Current for a rotating string of LEDs has to pass from a fixed circuit board to a turning ring. This part is the sliding contact; each craft has one for plus and one for minus.

Origin on the underside of the board, in the middle of the contact's hole, which lies level with the middle of the ring's width.

- Slip ring: 5.3 mm diameter, 2.8 mm wide, silver plated, greased, up to 600 rpm.
- Board: underside 9 mm above the axis, 0.8 mm thick. A plated hole of 1.6 mm, 4.17 mm to the side of the axis, takes the solder joint.
- Current: 0.16 A at 3.7 V. The LEDs must not flicker when the ring shakes.
- Friction should stay small: about 0.25 N of contact force in all.
- The board, with the brush on it, is lowered over the ring from above, so the contact must find its own way.
- 400,000 a year.

A long, thin leaf keeps its force steady while the ring runs out of true. It is stamped from 0.15 mm phosphor bronze in a progressive die and silver plated, so silver runs on silver.

The leaf hangs from the board and leans 10 degrees to touch the ring's side, 8.5 mm below its bend. A slit along the last 7 mm of the leaf and through its tip splits it into two fingers, each 0.85 mm wide. When one hops, the other still conducts. The box that cuts the slit measures 2.4 mm in x, so that it runs right out through the tip. At 2 mm it would stop 0.08 mm short of the tip's outermost edge, and a sliver about 0.1 mm thick would tie the fingers together there.

The strip flexes from the board down, which is 9.5 mm from the contact. Pushed aside by 1.35 mm, a finger presses with 3 x 26 x 1.35 / 9.5³ = 0.12 N, taking its stiffness EI as 26 N mm². The stress is then 0.12 x 9.5 / 0.0032 = 360 MPa, within reach of spring-hard strip.

The model shows the leaf free, as it leaves the die. Bent to 10 degrees, it would only touch the ring and press with nothing. The die bends it 9 degrees further toward the ring, to 19 degrees, since 8.5 x tan 9° = 1.35 mm.

The tip flares out by 45 degrees and slides over the ring when the board comes down. Free, its end hangs 1.9 mm to the side of the ring's axis, where the ring already falls away at 45 degrees. At the top a tab 1.5 mm wide passes through the hole. The leaf is 2 mm wide, so its shoulders stop against the board and set the height.

The model, in build123d:

```python
"""Brush, drawn free, as the die bends it; the slip ring pushes it aside.

Hangs from the underside of the board, on z = 0, with the middle of its hole at x = 0.
The ring's axis lies along y at x = -4.17, z = -9.
"""

import math
from build123d import *

DRAFT = 1
BRUSH_T = 0.15
BRUSH_W = 2
BRUSH_SLIT = 0.3
BRUSH_SLIT_L = 7
BRUSH_TAB_W = 1.5
BRUSH_TAB_L = 1.3
BRUSH_ROOT = 1
BRUSH_LEAF = 8.4
BRUSH_TIP = 1.2
BRUSH_RADIUS = 0.6
BRUSH_FREE = 9  # bent this much further than it leans on the ring; 0 shows it in place
BRUSH_LEAN = 10 + BRUSH_FREE
BRUSH_FLARE = 45
SIDES = (-1, 1)


def lean(height, angle=DRAFT):
    """Height times the tangent of an angle. With a bend's radius and half its angle, the length that it takes from each straight."""
    return abs(height) * math.tan(math.radians(angle))


def polar(radius, angle):
    return radius * math.cos(math.radians(angle)), radius * math.sin(math.radians(angle))


def block(x0, x1, y0, y1, z0, z1):
    with BuildPart() as solid:
        with Locations(((x0 + x1) / 2, (y0 + y1) / 2, (z0 + z1) / 2)):
            Box(abs(x1 - x0), abs(y1 - y0), abs(z1 - z0))
    return solid.part


corner = BRUSH_ROOT + lean(BRUSH_RADIUS, BRUSH_LEAN / 2)
leaf = BRUSH_LEAF + lean(BRUSH_RADIUS, BRUSH_LEAN / 2) + lean(BRUSH_RADIUS, BRUSH_FLARE / 2)
knee = Vector(0, -corner) + Vector(polar(leaf, -90 - BRUSH_LEAN))
tip = knee + Vector(polar(BRUSH_TIP + lean(BRUSH_RADIUS, BRUSH_FLARE / 2), -90 - BRUSH_LEAN + BRUSH_FLARE))
with BuildPart() as brush:
    with BuildSketch(Plane.XZ):
        with BuildLine():
            FilletPolyline((0, BRUSH_TAB_L), (0, -corner), knee, tip, radius=BRUSH_RADIUS)
        trace(line_width=BRUSH_T)
    extrude(amount=BRUSH_W / 2, both=True)
    for side in SIDES:
        add(block(-1, 1, side * BRUSH_TAB_W / 2, side * BRUSH_W, 0, 2 * BRUSH_TAB_L), mode=Mode.SUBTRACT)
    with Locations(Location((knee.X, 0, knee.Y), (0, BRUSH_LEAN, 0))):
        Box(2 * BRUSH_TIP, BRUSH_SLIT, 2 * BRUSH_SLIT_L, mode=Mode.SUBTRACT)  # runs out through the flared tip

result = brush.part
```
